- Holds the main switch and charging jack in the side of a round robot cleaner.
- Datum: the centre of an upright groove, at its floor. The groove is 52.5 mm deep, 3.0 by 21.2 mm at the top and 1.9 by 20.1 mm at the floor. Two posts form it, one at each end; the gap between them is 17.0 mm at the floor and 18.2 mm at the top.
- A cover's rim, 2.8 mm thick and flush with the body's outside, closes the notch in the body wall from above, 53.5 mm above the datum.
- Outside the groove the body wall has a notch, 18 mm wide at the top and 17.1 mm at its lower edge, 9.3 mm above the datum.
- The body's outside is round and slightly tapered: its radius is 175 mm at the top and 174.5 mm at the notch's lower edge. Its axis lies 163.5 mm inward and 16 mm to the rear of the datum.
- Rocker switch: snaps into a cut-out of 13.5 by 8.7 mm in a 1.6 mm wall; bezel 15 by 10.5 mm.
- Jack: 8 mm thread with nut; collar 10 mm.
- A thumb or plug pushes with up to 30 N.
- 30,000 a year.

The groove and the cover can hold the panel on their own, so it slides in from above and needs no screws. It is moulded in ABS.

Its core is a 1.6 mm plate, the thickness that the switch's snaps want. Along both edges run rails, 2.8 mm thick at the top, that taper with the groove and keep 0.1 mm of play all the way down. A push of 30 N is carried across only 18 mm between the posts.

Switch and jack lie back from the body's outside, so a frame with walls of about 1.4 mm runs out from the plate to fill the notch. The cover's rim lies 0.3 mm above this frame and keeps the panel down. The frame's edge is cut to a radius of 174.5 mm, 0.5 mm inside the body at the top and flush with it at the bottom. There the play in the groove can bring it out by less than 0.1 mm, too little to catch on furniture.

The switch is centred 25.5 mm above the groove's floor and the jack 44.5 mm. That leaves 6.5 mm between bezel and collar for the body of the plug.

CAD program (CadQuery, mm):

```python
"""Switch panel. The origin is on the body's axis; the groove's datum lies at (-163.5, -16, 24.5), with z up and +y to the rear."""

import cadquery as cq

RADIUS = 175
UNDER = 22
SEAM = 78
WALL = 2.5
FLOOR = UNDER + WALL
DRAFT = 0.6
COVE = 1.2
PANEL_AT, SWITCH_Z, JACK_Z = (-163.5, -16), 50, 69


def oblong(width, length, corner):
    return cq.Sketch().rect(width, length).vertices().fillet(corner).reset()


x, y = PANEL_AT
top = SEAM - 0.2
depth = RADIUS + x
middle = (34 + top) / 2

frame = (
    cq.Workplane("YZ", origin=(x, y, middle))
    .placeSketch(oblong(16.6, top - 34, 1.5))
    .extrude(-depth, taper=DRAFT)
)
opening = (
    cq.Workplane("YZ", origin=(-RADIUS, y, middle))
    .placeSketch(oblong(13.8, top - 37, 1))
    .extrude(depth, taper=DRAFT)
)
plate = cq.Workplane("XY", origin=(x, y, (FLOOR + top) / 2)).box(1.6, 18, top - FLOOR)
tongues = (
    cq.Workplane("XY", origin=(x, y, top))
    .placeSketch(oblong(2.8, 21, COVE - 0.1).rect(3, 15, mode="s"))
    .extrude(FLOOR - top, taper=DRAFT)
)
holes = (
    cq.Workplane("YZ", origin=(x - 2, y, SWITCH_Z))
    .rect(8.7, 13.5)
    .moveTo(0, JACK_Z - SWITCH_Z)
    .circle(8.2 / 2)
    .extrude(4)
)

result = frame.cut(opening).union(plate).union(tongues).cut(holes)
```
